A crank in a switch cabinet is driven by a rod whose length is set once, at installation; this piece joins the two. At the crank pin it must straddle a 12.5 mm long bush, held by a 5 mm rivet. The rod is 9.5 mm in diameter. Its threaded end is 145 mm from its far eye, with 72 mm of thread and two nuts, 9.1 mm high and 20 mm across corners. The distance from crank pin to far eye must be adjustable from 290 to 340 mm. Push and pull reach 670 N. There is free space all round, and 3,000 are made each year.

Adjustment needs an end plate with a nut on each face and an open window behind it for the rod's end. I fold one strip of S235, 19 x 3 mm, into fork, stem and window, so nothing is welded.

The end plate stands 206 mm from the crank pin. At the 290 mm setting the outer nut is still fully on the thread, and at 340 mm the inner one is. The window is 32 mm wide inside and clears the nuts.

Between fork and window the two legs lie together, with a hole for a 3 mm rivet. They then spread by 16 mm each, which is the weak place: 335 N x 16 mm on 28.6 mm³ gives 188 MPa, 0.8 of yield. A 2.5 mm strip would reach 270 MPa and bend.

CAD program (OpenSCAD, mm):

```openscad
// Yoke.

$fn = 96;

eps = 0.01;

SNUG = 0.1;
M10_HOLE = 11;
YOKE_W = 19.05;
YOKE_T = 3;
YOKE_R = 3;
YOKE_L = 206;
YOKE_TIP = 9.5;
YOKE_TIP_R = 8;
FORK_GAP = 12.5;
FORK_L = 54;
STEM_FROM = 64;
STEM_TO = 121;
STEM_GAP = 0.04;
WINDOW_FROM = 139;
YOKE_WINDOW = 32;
STEM_RIVET_AT = 84;
STEM_RIVET_D = 3;
YOKE_RIVET_D = 5;

// The tips run past the side profile, which trims them.
YOKE_LINE = [
    for (p = [
        [YOKE_WINDOW, YOKE_L], [YOKE_WINDOW, WINDOW_FROM],
        [STEM_GAP, STEM_TO], [STEM_GAP, STEM_FROM],
        [FORK_GAP, FORK_L], [FORK_GAP, -YOKE_TIP - eps]
    ]) [(p[0] + YOKE_T) / 2, p[1]]
];

function reversed(list) = [for (i = [len(list) - 1 : -1 : 0]) list[i]];

function both_sides(half) =
    concat([for (p = reversed(half)) [-p[0], p[1]]], half);

// Unit vector to the left of a heading.
function left(h) = [-sin(h), cos(h)];

// Line with its corners rounded to radius r, then shifted d to its left.
function rounded(line, r, d, steps = $fn / 4) =
    let (
        n = len(line) - 1,
        h = [for (i = [0 : n - 1])
            atan2(line[i + 1][1] - line[i][1], line[i + 1][0] - line[i][0])]
    )
    concat(
        [line[0] + d * left(h[0])],
        [for (i = [1 : n - 1])
            let (
                a = h[i - 1],
                turn = h[i] - a,
                s = sign(turn),
                centre = line[i] - r * tan(abs(turn) / 2) * [cos(a), sin(a)]
                    + s * r * left(a)
            )
            for (k = [0 : steps])
                centre + (d - s * r) * left(a + turn * k / steps)],
        [line[n] + d * left(h[n - 1])]
    );

// Section of a strip of thickness t, bent with inside radius r.
module folded(line, t, r) {
    polygon(concat(
        rounded(line, r + t / 2, t / 2),
        reversed(rounded(line, r + t / 2, -t / 2))
    ));
}

// Side view: rounded tips and rivet holes, with y along the yoke's width.
module side() {
    difference() {
        hull() {
            for (s = [-1, 1])
                translate([YOKE_TIP_R - YOKE_TIP, s * (YOKE_W / 2 - YOKE_TIP_R)])
                    circle(r = YOKE_TIP_R);
            translate([0, -YOKE_W / 2])
                square([YOKE_L + YOKE_T, YOKE_W]);
        }
        circle(d = YOKE_RIVET_D + SNUG);
        translate([STEM_RIVET_AT, 0])
            circle(d = STEM_RIVET_D + SNUG);
    }
}

difference() {
    intersection() {
        linear_extrude(height = YOKE_W + 2 * eps, center = true)
            folded(both_sides(YOKE_LINE), YOKE_T, YOKE_R);
        rotate([90, 0, 90])
            linear_extrude(height = YOKE_WINDOW + 4 * YOKE_T, center = true)
                side();
    }
    translate([0, YOKE_L, 0])
        rotate([90, 0, 0])
            cylinder(d = M10_HOLE, h = 2 * YOKE_T, center = true);
}
```
